Close the top of a small electronics box on a robot's turntable. A motor and a circuit board inside give off heat.

From the turntable's axis, x to the rear, and its top face:
- The side walls' top edges are 102 high, 7.94 thick and centred at y = ±35.97, with M2.5 threads at x = -13 and 71.
- The rear wall's top is 102 high too; its outer face is at x = 81.04.
- The motor's top is 97 high.
- In front, the robot's upper arm leans back until its two 4.76 mm plates, 50 mm apart inside, stand at x = -26.4. If it overruns, the lid must stop it before x = -24, against up to 306 N.
- Technicians take the lid off with a hex key.
- 300 a year, for dry rooms.

This is a flat cover that also serves as a buffer. I cut it from 3.04 mm 6061-T6 by laser, holes and vents included, and anodise it; nothing needs bending, since the walls already carry the threads.

It runs from x = -25.5 to the rear wall's outer face and is 79.9 mm wide, flush with the side walls. The front edge thus clears the leaning arm by 0.9 mm and catches it soon after. Two arm plates then press on 2 x 4.76 x 3.04 = 29 mm² of edge, about 11 MPa once its top corner has bedded in. Each of the four screws has 77 N to hold by friction.

Nine slots of 4.5 x 54 mm let warm air out, with 5.5 mm bars between them. They stop 13 mm short of each side, which leaves solid metal over the walls and round the 2.9 mm screw holes.

CAD program (FreeCAD, mm):

```python
"""Lid; x and y run from the turntable's axis, and z = 0 is the lid's underside, 102 above the turntable's top face."""

import FreeCAD as App
import Part
from FreeCAD import Vector


def grid(xs, ys):
    return [(x, y) for x in xs for y in ys]


THICK = 7.94
PANEL_T = 3.04
CLEARANCE = {2.5: 2.9, 3: 3.4, 4: 4.5, 5: 5.5}
REAR_X = 78
SIDE_IN = 32
SIDE_OUT, SIDE_MID = SIDE_IN + THICK, SIDE_IN + THICK / 2
LID_FRONT = -25.5
LID_SCREWS = (-13, 71)
VENTS, VENT_PITCH, VENT_W, VENT_L, VENT_R, VENT_MID = 9, 10, 4.5, 54, 0.5, 30


def through(diameter, points):
    return [Part.makeCylinder(diameter / 2, PANEL_T + 2, Vector(x, y, -1)) for x, y in points]


def vent(x):
    box = Part.makeBox(VENT_W, VENT_L, PANEL_T + 2, Vector(x - VENT_W / 2, -VENT_L / 2, -1))
    upright = [e for e in box.Edges if e.BoundBox.ZLength > 1]
    return box.makeFillet(VENT_R, upright)


lid = Part.makeBox(REAR_X + PANEL_T - LID_FRONT, 2 * SIDE_OUT, PANEL_T, Vector(LID_FRONT, -SIDE_OUT, 0))
vents = [vent(VENT_MID + (i - (VENTS - 1) / 2) * VENT_PITCH) for i in range(VENTS)]
lid = lid.cut(vents)
lid = lid.cut(through(CLEARANCE[2.5], grid(LID_SCREWS, (-SIDE_MID, SIDE_MID))))

result = lid
Part.show(result)
```
